This part carries a transformer's coil on a core leg of 50 x 66 mm and holds its terminals; 8,000 are needed a year. From the leg's axis and the part's lower end, the coil is 69.6 mm tall and reaches 46.6 mm sideways and 57.4 mm forward, the outer iron legs stand 50 mm to each side, the window is 75 mm high less two 0.25 mm films, and a yoke 66 mm deep lies above. Six sleeved leads, up to 3.9 mm thick, rise 37 to 55 mm in front at x = -26.25, -18.75, -11.25, -3.75, 18.75 and 26.25; at the same x, 37.6 mm in front, split posts of 6.1 x 3.7 mm hold three terminal blocks, seated at height 94.7 with sideways barbs 10.4 mm lower. Keels between each pair of posts bring down 50 N at 55 mm in front, wires pull forward with 60 N, and the coil is baked in resin at 150 °C.

Glass-filled, flame-retardant polyamide is stiff enough for winding and stands the bake; injection moulding forms tube, flanges and a terminal rail on each side in one piece. The bore is 50.3 x 66.9 mm at mid-height and opens by draft towards both ends, with a 0.9 mm chamfer where the leg enters. The part is 74 mm tall over the flanges and 95.9 mm over the rails, and its 98.5 mm flanges leave 0.75 mm to each outer leg. The flanges are 2.2 mm thick, thinning to 1.7 mm at the front rim so that the slides draw out.

Lead slots, 4.2 mm wide, open at the rim, so the winder lays each sleeve in from the side. Each rail has pockets of 6.4 x 4 mm at 7.5 mm pitch, 10 mm deep and open below for the barbs. Webs stand under every second cross wall only, which leaves the others free to be latched. Sloping ribs on the flange, 1.2 mm thick at the root, take the keels' push, with the baked coil behind the flange, and part the leads.

CAD program (CadQuery, mm):

```python
"""Bobbin."""

from math import radians, tan
import cadquery as cq

DRAFT = 0.5
SLOPE = tan(radians(DRAFT))
CORE_W = 150
STACK = 66
TONGUE = CORE_W / 3
BORE_W, BORE_L, TUBE_WALL = TONGUE + 0.3, STACK + 0.9, 2
BORE_LEAD = 1.2  # reach of the entry chamfer beyond the mid-height bore; draft leaves 0.9 of it
TUBE = (BORE_W / 2 + TUBE_WALL, BORE_L / 2 + TUBE_WALL, TUBE_WALL)
BOBBIN_H, FLANGE_W, FLANGE_L, FLANGE_T, FLANGE_R = 74, 98.5, 123, 2.2, 13
PITCH, POCKETS, POCKET_L, SLOTS = 7.5, 12, 4, 8
RAIL_W, RAIL_Z, RAIL_H, RAIL_WALL, RAIL_RIM = 91, 94.7, 10, 1.1, 1.2
RAIL_Y = TUBE[1] + POCKET_L + RAIL_WALL
SLOT_W, FINGER_R = 4.2, 1.6  # open to the rim, so that the winder lays in a tap's sleeve from the side
SLOT_Y = 35.8  # root of the lead slots
RIB_T, RIB_H, RIB_END, RIB_Y = 1.2, 3.5, 0.35, 60
RIB_X = [-43, *[i * PITCH for i in range(-5, 6)], 43]


def drafted(x, y, radius):
    """Rounded rectangle whose sides fall away to front and back by the draft."""
    end = x - y * SLOPE
    points = [(x, 0), (end, y), (-end, y), (-x, 0), (-end, -y), (end, -y), (x, 0)]
    return cq.Sketch().polygon(points).vertices(">Y or <Y").fillet(radius)


def bobbin_hollows():
    """The bore, the yoke's room between the rails, and the rails' pockets."""
    y, z = BORE_L / 2 + BOBBIN_H / 2 * SLOPE, RAIL_Z + RAIL_RIM
    top = y + (z - BOBBIN_H) * SLOPE
    bore = (
        cq.Workplane("XY")
        .rect(BORE_W + BOBBIN_H * SLOPE, 2 * y)
        .workplane(offset=BOBBIN_H / 2)
        .rect(BORE_W, BORE_L)
        .workplane(offset=BOBBIN_H / 2)
        .rect(BORE_W + BOBBIN_H * SLOPE, 2 * y)
        .loft(ruled=True)
    )
    lead = (
        cq.Workplane("XY")
        .rect(BORE_W + 2 * BORE_LEAD, BORE_L + 2 * BORE_LEAD)
        .extrude(BORE_LEAD, taper=45)
    )
    yoke = (
        cq.Workplane("YZ")
        .polyline([(-y, BOBBIN_H), (y, BOBBIN_H), (top, z), (-top, z)])
        .close()
        .extrude(CORE_W / 2, both=True)
    )
    pockets = (
        cq.Workplane("XY", origin=(0, 0, RAIL_Z))
        .rarray(PITCH, 2 * TUBE[1] + POCKET_L, POCKETS, 2)
        .rect(PITCH - RAIL_WALL, POCKET_L)
        .extrude(-RAIL_H, taper=DRAFT)
    )
    return bore.union(lead).union(yoke).union(pockets)


wall_y, tip = TUBE[1], FLANGE_L / 2

# a wall along the yoke, with an overhanging row of pockets
rail = (
    cq.Workplane("XY", origin=(0, BORE_L / 2, BOBBIN_H))
    .box(RAIL_W + RAIL_RIM, TUBE_WALL, RAIL_Z + RAIL_RIM - BOBBIN_H, centered=(True, False, False))
    .edges("|Y and >Z")
    .fillet(RAIL_RIM)
)
row = (
    cq.Workplane("XY", origin=(0, (BORE_L / 2 + RAIL_Y) / 2, RAIL_Z - RAIL_H))
    .placeSketch(cq.Sketch().trapezoid(RAIL_W, RAIL_Y - BORE_L / 2, 90 - DRAFT))
    .extrude(RAIL_H)
)
# a web under every second cross wall
webs = (
    cq.Workplane("XY", origin=(0, wall_y + POCKET_L / 2, BOBBIN_H))
    .placeSketch(cq.Sketch().rarray(2 * PITCH, 1, POCKETS // 2, 1).trapezoid(RIB_T, POCKET_L, 90 - DRAFT))
    .extrude(RAIL_Z - RAIL_H - BOBBIN_H)
)
rail = rail.union(row).union(webs)
rib = (
    cq.Workplane("XZ", origin=(0, wall_y, BOBBIN_H))
    .moveTo(0, RIB_H / 2)
    .rect(RIB_T, RIB_H)
    .workplane(offset=wall_y - RIB_Y)
    .moveTo(0, RIB_END / 2)
    .rect(RIB_T - 2 * (RIB_Y - wall_y) * SLOPE, RIB_END)
    .loft(ruled=True)
)
for x in RIB_X:
    rail = rail.union(rib.translate((x, 0, 0)))

# flanges, the upper one slotted for the leads
flange = cq.Workplane("XY").placeSketch(drafted(FLANGE_W / 2, tip, FLANGE_R)).extrude(FLANGE_T)
slots = (
    cq.Workplane("XY", origin=(0, -(tip + SLOT_Y) / 2, BOBBIN_H - FLANGE_T))
    .placeSketch(cq.Sketch().rarray(PITCH, 1, SLOTS, 1).trapezoid(SLOT_W, tip - SLOT_Y, 90 - DRAFT))
    .extrude(FLANGE_T)
)
slotted = (
    flange.translate((0, 0, BOBBIN_H - FLANGE_T))
    .cut(slots)
    .cut(slots.rotate((0, 0, 0), (0, 0, 1), 180))
    .edges("|Z")
    .filter(lambda e: abs(e.Center().y) > tip - 1 and abs(e.Center().x) < SLOTS * PITCH / 2)
    .fillet(FINGER_R)
)
low, high = FLANGE_T, BOBBIN_H - FLANGE_T
winding = (
    cq.Workplane("YZ")
    .polyline([
        (0, low),
        (tip, low - tip * SLOPE),
        (tip, high + tip * SLOPE),
        (0, high),
        (-tip, high + tip * SLOPE),
        (-tip, low - tip * SLOPE),
    ])
    .close()
    .extrude(FLANGE_W, both=True)
)

# tube, and a terminal rail with its ribs on each side
tube = cq.Workplane("XY").placeSketch(drafted(*TUBE)).extrude(BOBBIN_H)
result = (
    flange.union(slotted)
    .cut(winding)
    .union(tube)
    .union(rail)
    .union(rail.rotate((0, 0, 0), (0, 0, 1), 180))
    .cut(bobbin_hollows())
)
```
